- Lifts pool water straight up through a round duct: at least 12 m³/h.
- Shaft: upright, 8 mm, with one flat 3.5 mm from the axis over its last 16 mm, and an M4 thread in its end. The start of the flat is the datum.
- Turns counter-clockwise seen from above, 2,850 rpm; 0.17 N m rated, 0.23 N m peak.
- Duct bore: 67 mm, on the shaft's axis.
- Room: a fixed seal carrier ends 8 mm below the datum, and fixed vanes start 36 mm above it.
- Water is chlorinated and carries hair and fine dust. The owner reaches in from above to clear it.
- Quantity: 20,000 a year.

Four blades on a 24 mm hub reach a diameter of 65 mm, which leaves 1 mm to the duct. At the tip each rises 7.4 mm over an arc of 33 mm, a pitch of 46 mm a turn. At 47.5 turns a second through the ring they sweep that makes 22 m³/h without slip, so 12 m³/h leaves room for losses. The blades are steeper at the root, where they move more slowly.

Seen from above they don't overlap: four arcs of 33 mm take 132 of 204 mm at the tip. So a plain two-part mould works, parted along the blades. The material is polypropylene with 30% glass, which takes up almost no water.

The D-shaped socket is 16 mm deep. At 0.23 N m the loaded half of the flat bears about 6 MPa on average. An M4 screw through the 3 mm top holds the hub against the shaft's end. A ring-shaped hollow from below keeps the hub's walls near 2.5 mm.

The model, in CadQuery:

```python
"""Impeller."""

import math
import cadquery as cq

DRAFT = 1
LEAST_DRAFT = 0.6
MOTOR_SHAFT_D = 8
PUMP_SHAFT_Z = 202
IMPELLER_Z, IMPELLER_D, IMPELLER_H, BLADES, BLADE_Z = 186, 65, 19, 4, 10


def slope(degrees):
    return math.tan(math.radians(degrees))


def turned(profile):
    """A profile of (radius, level), turned about the z axis."""
    return cq.Workplane("XZ").polyline(profile).close().revolve(360, (0, 0), (0, 1))


BLADE = ((10.5, 5.6, 9, 2.4), (33.5, 18.5, 7, 1.8))  # at root and tip: radius, half chord, rise, thickness


def blade_body(down=None):
    """One twisted blade on the x axis; with down, all under its middle. Its low edge leads when it turns counter-clockwise, seen from above."""
    wires = []
    for r, chord, rise, thick in BLADE:
        low, high, t = BLADE_Z - rise / 2, BLADE_Z + rise / 2, thick * math.hypot(1, rise / 2 / chord) / 2
        if down is None:
            section = [(-chord, high - t), (chord, low - t), (chord, low + t), (-chord, high + t)]
        else:
            section = [(-chord, down), (chord, down), (chord, low), (-chord, high)]
        plane = cq.Workplane("YZ", origin=(r - 1.5 * (r < 20), 0, 0))
        wires.append(plane.polyline(section).close().val())
    return cq.Workplane(obj=cq.Solid.makeLoft(wires, True))


socket, hub = PUMP_SHAFT_Z - IMPELLER_Z, 12

# The hub's draft runs upward, but downward under the blades
impeller = turned([(0, 0), (hub, 0), (hub - 0.3, IMPELLER_H - 1), (hub - 1.3, IMPELLER_H), (0, IMPELLER_H)])
core_r = hub - 0.7
core = turned([(0, 0), (core_r, 0), (core_r + IMPELLER_H * slope(DRAFT), IMPELLER_H), (0, IMPELLER_H)])
shadow = blade_body(-30).cut(core)
for k in range(BLADES):
    impeller = impeller.cut(shadow.rotate((0, 0, 0), (0, 0, 1), 360 * k / BLADES))

blade = blade_body()
for k in range(BLADES):
    impeller = impeller.union(blade.rotate((0, 0, 0), (0, 0, 1), 360 * k / BLADES))
impeller = impeller.intersect(cq.Workplane("XY").circle(IMPELLER_D / 2).extrude(3 * IMPELLER_H / 2, both=True))

impeller = impeller.cut(turned([(6.5, 0), (6.8, socket), (8.9, socket), (9.2, 0)]))

shaft_r, widening = (MOTOR_SHAFT_D + 0.06) / 2, socket * slope(LEAST_DRAFT)
flat = (
    cq.Workplane("YZ")
    .polyline([(-5, 0), (3.53 + widening, 0), (3.53, socket), (-5, socket)])
    .close()
    .extrude(5, both=True)
)
bore = turned([(0, 0), (shaft_r + widening, 0), (shaft_r, socket), (0, socket)]).intersect(flat)
impeller = impeller.cut(bore).cut(cq.Workplane("XY").circle(4.4 / 2).extrude(IMPELLER_H))

result = impeller
```
